Needed 200 times a year, this stop is fixed to the shoulder reducer of a painting robot and halts the arm at both ends of its 220° travel, when an elastic pad in the arm's hub presses on its end with 50 kN at peak. The reducer's flange is the datum: it has sixteen M8 on Ø175 and may be drilled for dowels, and inside them a casing of Ø160 rises 16 mm. The hub leaves a ring-shaped track between 65.5 and 97.5 mm radius, 39 mm high over the flange, and the two pads, which begin 17 mm above the flange, face each other 282.6° apart and mustn't be touched in normal travel.

The pads need a broad face and the fixing must stand 50 kN, so I mill a solid block of 42CrMo4.

Its angle follows from the travel: 282.6° less 220° leaves 62.6°. I make it 62°, so the pads stay 0.3° clear at each end. It spans 67 to 96 mm radius and is 38 mm high. The inner part would hit the casing, so the underside is relieved 17 mm high, out to 80.5 mm radius. The pads then meet a face of 29 × 21 mm.

Three M8 flange screws hold it down, with heads sunk 8 mm. Two hardened Ø8 dowels between them carry the blow. It acts off their centre, so the worse one gets about 33 kN of the 45 it bears. The lug's own holes guide the reamer, which gives both dowels a full fit.

CAD program (CadQuery, mm):

```python
"""Shoulder lug."""

import math
import cadquery as cq

CLEAR = {8: 9}
SINK = {8: 14.5}  # counterbores

# the reducer's flange and casing
pilot, pcd, count, screw, flange, top = 160, 175, 16, 8, 18, 34

# the lug
half, inner, reach, height = 31, 67, 96, 38
screws, seat, pocket = 3, 30, SINK[screw]
dowel, dowel_at = 8, 180 / count
corner = 1


def polar(r, angle):
    return r * math.cos(math.radians(angle)), r * math.sin(math.radians(angle))


# The flange screws that hold the lug; the lug's middle lies on x.
lug_spots = [polar(pcd / 2, (1 - screws) * 180 / count + 360 * k / count) for k in range(screws)]
lug_dowels = [polar(pcd / 2, side * dowel_at) for side in (-1, 1)]

# Diameter and height of the casing's room, under a lug that reaches in over it.
relief_d, relief_height = pilot + 1, top + 1 - flange

# A piece of a ring between two angles, with rounded corners.
lug = (
    cq.Workplane("XY")
    .moveTo(*polar(inner, -half))
    .threePointArc((inner, 0), polar(inner, half))
    .lineTo(*polar(reach, half))
    .threePointArc((reach, 0), polar(reach, -half))
    .close()
    .extrude(height)
    .edges("|Z")
    .fillet(corner)
)

lug = lug.cut(cq.Workplane("XY").circle(relief_d / 2).extrude(relief_height))

lug = (
    lug.faces(">Z")
    .workplane(origin=(0, 0, height))
    .pushPoints(lug_spots)
    .cboreHole(CLEAR[screw], pocket, height - seat)
    .pushPoints(lug_dowels)
    .hole(dowel)
)

result = lug
```
